- Top rail along one side of a trolley that carries a wire drum and a welding power source.
- The trolley's deck is 1,970 mm long. Positions count from a line 10 mm inside its rear edge.
- Posts, 40 mm square, stand under the rail at 20, 960, 1,260 and 1,930 mm. They end 1,770 mm above the floor.
- Bars across to the opposite rail meet its inner side at 20, 1,260 and 1,930 mm. The front one tows the trolley. The rails' centre lines are 670 mm apart, and the 1.4 kN pull acts 210 mm from that of the rail beside the drum, and 90 mm above the bar's middle. That rail takes about 1 kN of it.
- On one side of the trolley the drum stands 30 mm inside the line of post centres.
- Someone may lean on the rail with 1 kN between posts.
- Cables are tied along it.
- 80 a year, two on each trolley.

Leaning and towing are the loads that matter. The longest gap between posts is 940 mm, and 1 kN in its middle gives 235 N m.

Square tube 40 x 40 x 4 in S235 has a section modulus of about 5,500 mm³ with its rounded corners, so the stress is about 43 MPa even if the ends are counted as free to turn. The towing pull bends the rail beside the drum at its front post: with the front bar's ends counted as fixed, by about 140 N m sideways and 87 N m up and down. That is about 41 MPa, and the pull along the rail adds 2 MPa. Even on top of the leaning it stays below 100 MPa, against a yield strength of 235 MPa.

The tube is as wide as the posts, so the sides are flush and easy to weld. It also leaves 10 mm to the drum. Square sides give the cross bars a flat face to meet, which round tube would not without shaped ends. It is one straight saw cut at each end, 1,950 mm long, with no holes, since the cables are tied round it.

The part in build123d (millimetres):

```python
"""Railing top."""

import math
from collections import defaultdict, namedtuple
from functools import cache
from build123d import *

X = Vector(1, 0, 0)
Y = Vector(0, 1, 0)
CUT = Mode.SUBTRACT


def polar(radius, angle):
    return radius * math.cos(math.radians(angle)), radius * math.sin(math.radians(angle))


PITCH = {3: 0.5, 4: 0.7, 5: 0.8, 6: 1, 8: 1.25, 10: 1.5, 12: 1.75, 16: 2, 20: 2.5}  # ISO 261
BAY = 4000
RUNWAY_Z = 3470
RUNWAY_DEPTH = 760
RUNWAY_WIDTH = 450
RUNWAY_TOP = RUNWAY_Z + RUNWAY_DEPTH / 2
PLATE = 12
FLANGE = 20
HEAVY = 30
BACK_WEB = 15
SADDLE_PLATE = 24
CLEANER_TILT = 22  # degrees
COLUMN = 740 + PLATE
COLUMN_LIFT = 40
COLUMN_START = COLUMN_LIFT + HEAVY
BUTTRESS_REACH = 480
BUTTRESS_HEIGHT = 1180
SEAT, BED = 21, 3  # a welded bar, and the part of it that is the moulded bed
GUIDE_HEIGHT = 70
BOOM_Z = 3515
BOOM_WIDTH = 560 + 2 * PLATE
BOOM_DEPTH = 640
BOOM_TIP = -3165
CARRIAGE_FRONT = -SEAT - GUIDE_HEIGHT - SADDLE_PLATE
BOOM_ROOT = CARRIAGE_FRONT - BED - HEAVY
BOOM_LENGTH = BOOM_ROOT - BOOM_TIP
BOOM_BOTTOM = BOOM_Z - BOOM_DEPTH / 2
SLIDE_LENGTH = 2440
RAIL_LENGTHS = dict(X=BAY // 2, Y=2980, Z=SLIDE_LENGTH - 40)
SADDLE_Z = (3200, 3840)
BUFFER = (80, 70)
POST_D = 100
POST_LOW = 1818
TRACK_TOP = 1050
DECK_X = (-3500, -1550)
DECK_Z = 1245
DECK = 10
RAILING, RAILING_TOP, RAILING_BAY = 40, 1810, 670
SLOPE = math.degrees(math.atan2(BUTTRESS_REACH, BUTTRESS_HEIGHT))
Stock = namedtuple("Stock", "kind width height wall length mitres", defaults=((0, 0),))
BARS = {  # sawn lengths
    "Column wall": Stock("rect", COLUMN - PLATE, PLATE, 0, RUNWAY_TOP - COLUMN_START - PLATE),
    "Runway flange": Stock("rect", RUNWAY_WIDTH, FLANGE, 0, BAY - 2 * FLANGE),
    "Runway back web": Stock("rect", RUNWAY_DEPTH - 2 * FLANGE, BACK_WEB, 0, BAY - 2 * FLANGE),
    "Runway nut bar": Stock("rect", 80, FLANGE, 0, RUNWAY_DEPTH - 2 * FLANGE),
    "Boom top": Stock("rect", BOOM_WIDTH - 2 * PLATE, PLATE, 0, BOOM_LENGTH),
    "Boom bottom": Stock("rect", BOOM_WIDTH - 2 * PLATE, PLATE, 0, BOOM_LENGTH),
    "Boom guide web": Stock("rect", BOOM_DEPTH, PLATE, 0, BOOM_LENGTH),
    **{f"{k} {side} seat": Stock("rect", width, SEAT - BED, 0, length) for k, length in (RAIL_LENGTHS | dict(X=BAY)).items() for side, width in (("wide", 130), ("narrow", 80))},
    "Saddle spacer": Stock("rect", 40, 20, 0, SADDLE_Z[1] - SADDLE_Z[0] - 40),
    "Chain support": Stock("box", 100, 50, 6, 280),
    "Chain driver": Stock("box", 120, 120, 6, 90),
    "Chain kerb": Stock("rect", 6, 30, 0, BAY),
    "Jack block": Stock("rect", 30, 20, 0, 60),
    "Eye pad": Stock("rect", 60, 25, 0, 100),
    "Striker block": Stock("rect", 60, 60, 0, 140),
    "Striker pad": Stock("rect", BUFFER[0], 10, 0, 180),
    "Guard pipe": Stock("tube", 30, 30, 2, BAY),
    "Guard post": Stock("rect", 20, 20, 0, 290),
    "Track beam": Stock("box", 100, 160, 6, BAY),
    "Track bearer": Stock("box", 100, 120, 6, 860, (0, SLOPE)),
    "Track post": Stock("box", 80, 80, 5, TRACK_TOP - 260 - FLANGE - COLUMN_START),
    "Track fishplate": Stock("rect", PLATE, 120, 0, 400),
    "Track tie": Stock("box", 120, 40, 4, 340),
    "Hose post": Stock("tube", POST_D, POST_D, 8, BOOM_BOTTOM - FLANGE - POST_LOW),
    "Post nut bar": Stock("rect", 100, FLANGE, 0, BOOM_WIDTH - 2 * PLATE),
    "Tow bar": Stock("rect", RAILING, RAILING, 0, RAILING_BAY - RAILING),
    "Guide rib": Stock("rect", 10, 20, 0, 120),
    "Trolley beam": Stock("box", 40, 100, 4, DECK_X[1] - DECK_X[0] - 40),
    "Collector arm": Stock("box", 110, 60, 6, 720),
    "Cleaner arm": Stock("box", 60, 60, 4, 190, (0, -CLEANER_TILT)),
    "Railing post": Stock("box", RAILING, RAILING, 4, RAILING_TOP - RAILING - DECK_Z - DECK),
    "Railing top": Stock("box", RAILING, RAILING, 4, DECK_X[1] - DECK_X[0]),
    "Railing bar": Stock("box", 30, 30, 2, RAILING_BAY - RAILING),
    "Hose arm": Stock("rect", 20, 20, 0, 265),
    "Hose arm end": Stock("rect", 20, 20, 0, 150, (-30, 0)),
}
HOLES = defaultdict(list)
FRONT = Plane(origin=(0, 0, 0), x_dir=X, z_dir=-Y)  # sketch x, y are the piece's x, z
SIDE = Plane.YZ  # sketch x, y are the piece's y, z


def outline(plane, points, radius=0):
    with BuildSketch(plane) as sketch:
        Polygon(*points, align=None)
        if radius:
            fillet(sketch.vertices(), radius)
    return sketch.sketch


def spun(points, mode=Mode.ADD):
    """Revolves (radius, z) points about Z."""
    revolve(outline(FRONT, points), Axis.Z, mode=mode)


def tap_drill(size):
    return {8: 6.8, 12: 10.2}.get(size, size - PITCH[size])


@cache
def bit(d, depth, thread, through, sunk_d, sunk, reamed):
    """The room that drill, tap and counterbore leave."""
    core, end = (tap_drill(d) if thread else d) / 2, depth + 0.5 * through
    steps = [(sunk_d / 2, sunk)] * bool(sunk) + [(d / 2, thread)] * bool(thread and not through) + [(d / 2 if through else core, end)]
    points, top = [(0, 0.5)], 0.5
    for radius, deep in steps:
        points += [(radius, top), (radius, -deep)]
        top = -deep
    with BuildPart() as p:
        spun(points + [(0, -end - (not through) * core / math.tan(math.radians(59)))])
    return p.part


def drilled(name):
    """Drills the holes listed for this piece; the top rail has none."""
    if HOLES[name]:
        add([Plane(h.at, z_dir=h.axis) * bit(*h[2:]) for h in HOLES[name]], mode=CUT)


name = "Railing top"

s = BARS[name]
spare = s.width * any(s.mitres)
with BuildPart() as p:
    with BuildSketch(SIDE.offset(-spare)):
        if s.kind == "rect":
            Rectangle(s.width, s.height)
        elif s.kind == "box":
            RectangleRounded(s.width, s.height, 2 * s.wall)
            RectangleRounded(s.width - 2 * s.wall, s.height - 2 * s.wall, s.wall, mode=CUT)
        else:
            Circle(s.width / 2)
            Circle(s.width / 2 - s.wall, mode=CUT)
    extrude(amount=s.length + 2 * spare)
    if spare:
        for x, mitre, keep in zip((0, s.length), s.mitres, (Keep.TOP, Keep.BOTTOM)):
            split(bisect_by=Plane((x, 0, 0), z_dir=(*polar(1, -mitre), 0)), keep=keep)
    drilled(name)

result = p.part
```
